At a robot's elbow, one part joins the reducer's turning hub, the motor above it and the cast second arm round it. Heights are from the hub's top face.

- Hub: Ø70, sixteen M3 threads 10 deep on Ø62; its O-ring, 53 mm bore, needs a flat face.
- Motor: 60 mm square, face at +12, spigot Ø50 x 3, four M4 screws on Ø70. An O-ring of 50 x 1.5 round the spigot is squeezed to 1.2 mm.
- Second arm: bore Ø100 H8 from +1 up to a seat at +12; eight M5 screws on Ø90 and a Ø5 dowel on the same circle, midway between two of them and opposite the middle of one of the motor's sides, all from above.
- Fixed screw heads below reach up to −7, out to Ø90.
- The room between motor and reducer holds grease and must stay tight.
- Peak torque 56 N m.
- 3,000 pieces a year.

Motor and reducer must share one axis, so their bores are turned in one chucking, in 6061-T6. The part is then drilled, tapped and anodised black.

It is 15 mm high. A Ø70 pocket 3 mm deep takes the reducer's hub, a Ø50 bore the motor's spigot, and a Ø99.9 outside centres the second arm. A recess 1.2 mm deep round the bore squeezes the motor's O-ring.

The motor covers the hub screws, so their heads sink into counterbores 3.5 mm deep. The screws are turned by 11.25°, which puts the motor's threads between them. Those threads are blind, 7 mm deep. At 56 N m each hub screw's share is 56 / 0.031 / 16 = 113 N.

Eight M5 threads on Ø90 go right through for the arm. The Ø113 disc at the foot closes the view into the joint, 0.3 mm under the arm.

The part in CadQuery (millimetres):

```python
"""Motor flange of the elbow, J2. z = 0 is its underside, 3 mm below the hub's top face."""

import math
import cadquery as cq

PITCH = {3: 0.5, 4: 0.7, 5: 0.8, 6: 1, 8: 1.25, 10: 1.5, 12: 1.5}
CORE = {3: 2.5, 4: 3.3, 5: 4.2, 6: 5, 8: 6.8, 10: 8.5, 12: 10.5}
CLEAR = {3: 3.4, 4: 4.5, 5: 5.5, 6: 6.6}
EASY_PLAY = 0.1
PIN_D = 5
PIN_DEPTH = 6
PIN_DRILL = 4.8
BREAK = 0.5
STOCK = 0.5
FRAME60 = dict(side=60, corner=80, flange=6.5, circle=70, spigot=50, shaft=14, out=30, key=5, key_depth=3, keyway=9.3)  # 60 mm servo frame
SEAL_SQUEEZED = 1.2
GEAR20 = dict(od=90, ring=21, circle=84, hub=70, high=31, hub_circle=62, screw=3, cup=51, seal=72)  # strain wave reducer, size 20
MOTOR_TAP = 7
ARM_H = 53
ARM_Z = 176
ARM_WEB = 10
ARM_MID = ARM_Z + ARM_H / 2
WEB_TOP = ARM_MID + ARM_WEB / 2 - STOCK
TRAY_Z = 239
FLANGE2_D, FLANGE2_Z, FLANGE2_SPIGOT, FLANGE2_CIRCLE = 113, 235, 100, 90
MOTOR2_Z = 250


def polar(r, degrees, x=0):
    return x + r * math.cos(math.radians(degrees)), r * math.sin(math.radians(degrees))


def circle_of(d, count, start=0, x=0):
    return [polar(d / 2, start + 360 * k / count, x) for k in range(count)]


HUB2_SCREWS = circle_of(GEAR20["hub_circle"], 16, 11.25)
MOTOR60_SCREWS = circle_of(FRAME60["circle"], 4, 45)
FLANGE2_SCREWS = circle_of(FLANGE2_CIRCLE, 8, 22.5)
TRAY_DOWEL = (-FLANGE2_CIRCLE / 2, 0)


def tapped(body, points, d, depth, through=False):
    """A tapped hole at each point, with the drill three pitches deeper."""
    body = body.pushPoints(points).hole(d, depth)
    if not through:
        body = body.pushPoints(points).hole(CORE[d], depth + 3 * PITCH[d])
    return body


def reamed(body, points, depth):
    """A blind dowel hole at each point, with the drill a little deeper."""
    return body.pushPoints(points).hole(PIN_D, depth).pushPoints(points).hole(PIN_DRILL, depth + 1.5)


def turned(outline):
    """A solid of revolution about z through the points (radius, z)."""
    return cq.Workplane("XZ").polyline(outline).close().revolve(360, (0, 0), (0, 1))


def motor_seal_seat(face, way):
    """The recess for the O-ring round a motor's spigot, and the lead-in of the bore under it."""
    bore, floor = FRAME60["spigot"] / 2, face + way * SEAL_SQUEEZED
    return [(bore + 2, face), (bore + 2, floor), (bore + 0.3, floor), (bore, floor + way * 0.3)]


def flange2_outline():
    disc, spigot, pocket, bore, c = FLANGE2_D / 2, (FLANGE2_SPIGOT - EASY_PLAY) / 2, GEAR20["hub"] / 2, FRAME60["spigot"] / 2, BREAK
    rim, seat, high = TRAY_Z - 0.3 - FLANGE2_Z, WEB_TOP + GEAR20["high"] - FLANGE2_Z, MOTOR2_Z - FLANGE2_Z
    return [(pocket + c, 0), (disc - c, 0), (disc, c), (disc, rim), (spigot, rim), (spigot, high - c), (spigot - c, high), *motor_seal_seat(high, -1), (bore, seat), (pocket, seat), (pocket, c)]


high = MOTOR2_Z - FLANGE2_Z
flange = turned(flange2_outline()).faces(">Z").workplane(origin=(0, 0, high))
flange = flange.pushPoints(HUB2_SCREWS).cboreHole(CLEAR[3], 6, 3.5)
flange = tapped(flange, MOTOR60_SCREWS, 4, MOTOR_TAP)
flange = tapped(flange, FLANGE2_SCREWS, 5, high, through=True)
flange = reamed(flange, [TRAY_DOWEL], PIN_DEPTH)

result = flange
```
